Here is the hand lever for a hydraulic valve that works outdoors, 20,000 a year. Datum: the top of the stop plate, on the stem axis.

The plate is 22.5 mm across, and a snap ring 13 mm across and 1 mm high lies on it. The stem rises through both as an 8.9 mm square, corners trimmed to 11.9 mm diameter, and ends at 6.05 mm. An M4 screw with a 13.5 mm washer holds the lever down; the screw reaches 7.6 mm below that washer and needs at least 4 mm of thread in the stem.

The lever swings 90 degrees over hose fittings whose tops lie 5 mm below the datum. Leave 20 mm above them for gloved knuckles. Stay within 120 mm of the axis and 47 mm above the datum. Switching takes 11 Nm, with at most 150 N from the hand, and 150 N may also be pulled against the end stop.

Hub, raised arm and hand knob in one piece, by the thousand, make this a zinc die casting, powder coated against the weather.

The knob is a 16 mm ball, 99 mm from the axis, so 11 Nm takes about 110 N. The arm climbs at 45 degrees and then runs out nearly level, its underside about 20 mm above the datum or more, which leaves 25 mm for knuckles. It is 12 mm wide at the hub, where 150 N gives about 110 MPa, half the alloy's yield, and narrows to 8.5 mm.

The hub's top is at 9 mm, so the screw gets 4.6 mm of thread. A rim underneath bears on the plate around a 13.7 mm recess for the snap ring. The 9 mm square socket is broached, as it drives over only 4.5 mm, at about 157 MPa.

Sides have 2 degrees of draft. The knob and the hub's short nose are cored from below to avoid thick lumps of metal.

CAD program (CadQuery, mm):

```python
"""Lever. Its origin is the middle of the hub, on the stem axis, 4.75 mm above the top of the stop plate."""

import cadquery as cq
import math

SOCKET, SOCKET_R = 9, 0.5  # 9 mm drive square
DRAFT = 2
HUB_D, HUB_H, HUB_EDGE_R = 20.5, 8.5, 0.8
NOSE_W, NOSE_L, NOSE_R, NOSE_BLEND = 14, 13, 3, 5
RIM_D, RIM_H, RECESS_D, RECESS_H = 16.5, 0.5, 13.7, 1.2  # bears on the plate round the snap ring
ARM_W, ARM_TIP_W, CRANK_T, GRIP_T, ARM_EDGE_R = 12, 8.5, 5.5, 4.5, 1.2
NECK_L, CRANK_L, CRANK_ANGLE, GRIP_L, GRIP_ANGLE = 15, 25.5, 45, 66.5, 6
BEND_R, BLEND_R = 5, 0.6
KNOB_D = 16
KNOB_CORE_D, KNOB_CORE_TOP, CORE_DRAFT = 7, 4, 3  # cored from below
NOSE_CORE_X, NOSE_CORE_L, NOSE_CORE_W, NOSE_CORE_TOP = -9.5, 8, 1.6, -0.5  # cored from below
NECK_WAY = cq.Vector(1, 0, 0)
CRANK_WAY = cq.Vector(math.cos(math.radians(CRANK_ANGLE)), 0, math.sin(math.radians(CRANK_ANGLE)))
GRIP_WAY = cq.Vector(math.cos(math.radians(GRIP_ANGLE)), 0, math.sin(math.radians(GRIP_ANGLE)))
KNEE = NECK_WAY * NECK_L
ELBOW = KNEE + CRANK_WAY * CRANK_L
KNOB = ELBOW + GRIP_WAY * GRIP_L


def drafted(width, height, radius):
    """A rounded rectangle whose sides lean in by the draft, both ways from the parting."""
    wide, top = width / 2, height / 2
    narrow = wide - top * math.tan(math.radians(DRAFT))
    return (
        cq.Sketch()
        .polygon(
            [(wide, 0), (narrow, top), (-narrow, top), (-wide, 0), (-narrow, -top), (narrow, -top), (wide, 0)]
        )
        .vertices(">X or <X")
        .fillet(height)
        .reset()
        .vertices(">Y or <Y")
        .fillet(radius)
        .reset()
    )


def lever_hub():
    hub_r, nose_y = HUB_D / 2, NOSE_W / 2
    # centre of the blend between hub and nose, and where it meets the hub
    blend_y = nose_y + NOSE_BLEND
    blend_x = -math.sqrt((hub_r + NOSE_BLEND) ** 2 - blend_y**2)
    meet_x, meet_y = (v * hub_r / (hub_r + NOSE_BLEND) for v in (blend_x, blend_y))
    side = (
        cq.Workplane("XZ", origin=(HUB_D - NOSE_L, 0, 0))
        .placeSketch(drafted(2 * HUB_D, HUB_H, NOSE_R))
        .extrude(HUB_D, both=True)
    )
    return (
        cq.Workplane("XY")
        .moveTo(-HUB_D, -nose_y)
        .lineTo(blend_x, -nose_y)
        .tangentArcPoint((meet_x, -meet_y), relative=False)
        .threePointArc((hub_r, 0), (meet_x, meet_y))
        .tangentArcPoint((blend_x, nose_y), relative=False)
        .lineTo(-HUB_D, nose_y)
        .close()
        .extrude(HUB_H, taper=DRAFT)
        .intersect(side)
        # the rim of the crown, without the parting line and the upright edges
        .edges("not |Y")
        .filter(lambda e: e.BoundingBox().zmax > 0.1 and e.BoundingBox().zlen < 0.9 * HUB_H / 2)
        .fillet(HUB_EDGE_R)
        .mirror("XY", union=True)
    )


def lever_casting():
    """The lever without its socket."""
    hub = lever_hub()
    crank, root, tip = (
        drafted(*size, ARM_EDGE_R) for size in ((ARM_W, CRANK_T), (ARM_W, GRIP_T), (ARM_TIP_W, GRIP_T))
    )

    # spine, with its corners rounded
    knee_cut = BEND_R * math.tan(math.radians(CRANK_ANGLE / 2))
    elbow_cut = BEND_R * math.tan(math.radians((CRANK_ANGLE - GRIP_ANGLE) / 2))
    knee_in, knee_out = KNEE - NECK_WAY * knee_cut, KNEE + CRANK_WAY * knee_cut
    elbow_in, elbow_out = ELBOW - CRANK_WAY * elbow_cut, ELBOW + GRIP_WAY * elbow_cut
    rise = cq.Wire.assembleEdges(
        [
            cq.Edge.makeLine(cq.Vector(0, 0, 0), knee_in),
            cq.Edge.makeTangentArc(knee_in, NECK_WAY, knee_out),
            cq.Edge.makeLine(knee_out, elbow_in),
        ]
    )
    bend = cq.Edge.makeTangentArc(elbow_in, CRANK_WAY, elbow_out)

    bend_start, grip_start, grip_end = (
        section.moved(cq.Location(cq.Plane(origin, (0, 1, 0), way))).faces().val().outerWire()
        for section, origin, way in (
            (crank, elbow_in, CRANK_WAY),
            (root, elbow_out, GRIP_WAY),
            (tip, KNOB, GRIP_WAY),
        )
    )
    lever = (
        cq.Workplane("YZ")
        .placeSketch(crank)
        .sweep(rise)
        .union(cq.Workplane(obj=cq.Solid.sweep_multi([bend_start, grip_start], bend)))
        .union(cq.Workplane(obj=cq.Solid.makeLoft([grip_start, grip_end], True)))
        .union(hub)
    )

    # blend the arm into the hub
    lever = lever.edges(
        cq.selectors.BoxSelector(
            (8, -ARM_W / 2 - 0.1, -CRANK_T / 2 - 0.1),
            (HUB_D / 2 + 0.1, ARM_W / 2 + 0.1, CRANK_T / 2 + 0.1),
            boundingbox=True,
        )
    ).fillet(BLEND_R)

    # knob, blended into the arm
    lever = lever.union(cq.Workplane("XY", origin=KNOB.toTuple()).sphere(KNOB_D / 2))
    lever = lever.edges(
        cq.selectors.BoxSelector(
            (KNOB + cq.Vector(-KNOB_D / 2 - 0.1, -5, -5)).toTuple(),
            (KNOB + cq.Vector(-6, 5, 5)).toTuple(),
            boundingbox=True,
        )
    ).fillet(BLEND_R)

    lean = math.tan(math.radians(CORE_DRAFT))
    knob_core = cq.Solid.makeCone(
        KNOB_CORE_D / 2 + KNOB_D * lean,
        KNOB_CORE_D / 2,
        KNOB_D,
        KNOB + cq.Vector(0, 0, KNOB_CORE_TOP - KNOB_D),
    )
    lever = lever.cut(cq.Workplane(obj=knob_core))
    lever = lever.edges(
        cq.selectors.BoxSelector(
            (KNOB + cq.Vector(-5, -5, -KNOB_D / 2)).toTuple(),
            (KNOB + cq.Vector(5, 5, -6)).toTuple(),
            boundingbox=True,
        )
    ).fillet(BLEND_R)

    nose_core = (
        cq.Workplane("XY", origin=(NOSE_CORE_X, 0, NOSE_CORE_TOP))
        .slot2D(NOSE_CORE_L, NOSE_CORE_W, 90)
        .workplane(offset=-HUB_H)
        .slot2D(NOSE_CORE_L + 2 * HUB_H * lean, NOSE_CORE_W + 2 * HUB_H * lean, 90)
        .loft(ruled=True)
    )
    rim_z = -HUB_H / 2 - RIM_H
    rim = cq.Solid.makeCone(RIM_D / 2 - RIM_H * lean, RIM_D / 2, RIM_H, cq.Vector(0, 0, rim_z))
    recess = cq.Solid.makeCone(RECESS_D / 2, RECESS_D / 2 - RECESS_H * lean, RECESS_H, cq.Vector(0, 0, rim_z))
    return lever.cut(nose_core).union(cq.Workplane(obj=rim)).cut(cq.Workplane(obj=recess))


casting = lever_casting()
socket = (
    cq.Workplane("XY")
    .rect(SOCKET, SOCKET)
    .extrude(HUB_H, both=True)
    .edges("|Z")
    .fillet(SOCKET_R)
)

result = casting.cut(socket)
```
